The free end of a ball screw reaches up inside a hollow rod, and this part steadies it there. The screw's tip is 10 mm in diameter and 19 mm long, beyond a 20 mm shoulder; a groove for a 1 mm retaining clip begins 15.1 mm from the shoulder. Around it is an anodised aluminium liner with a 22 mm bore, which doesn't turn but slides past over 350 mm at up to 83 mm/s while the screw spins at 1,000 rpm. Loads are slight, only the screw's sag and run-out. Nobody can reach the place to grease it. One goes into each cylinder, 300 a year.

With no grease to rely on, I want a plastic that runs dry against anodised aluminium. At 1,000 rpm the rim passes the liner at π x 0.0217 x 1,000 / 60 = 1.1 m/s, and with so little load acetal is suited to that.

The outside is 21.7 mm, 0.15 mm clear of the liner all round. That is close enough to steady the tip, and far less than the 1 mm between the screw itself and the liner. The bore is 10.05 mm, so the bush slips on by hand and may turn on the tip if it drags in the liner.

Its 15 mm length leaves 0.1 mm between shoulder and clip. Both ends have 0.5 mm chamfers, which help the liner pass over it at assembly. It is a short job on the lathe from rod.

The part in FreeCAD (millimetres):

```python
"""Tip bush."""

import FreeCAD as App
import Part
from FreeCAD import Vector

LEAD_IN = 0.5
TIP_D = 10
TIP_BUSH_L = 15
TIP_BUSH_PLAY = 0.15
LINER_D = 28
LINER_WALL = 3

outside = LINER_D - 2 * LINER_WALL - 2 * TIP_BUSH_PLAY
inside = TIP_D + 0.05

bush = Part.makeCylinder(outside / 2, TIP_BUSH_L).cut(Part.makeCylinder(inside / 2, TIP_BUSH_L))
rims = [e for e in bush.Edges if isinstance(e.Curve, Part.Circle)]
bush = bush.makeChamfer(LEAD_IN, rims)

result = bush
Part.show(result)
```
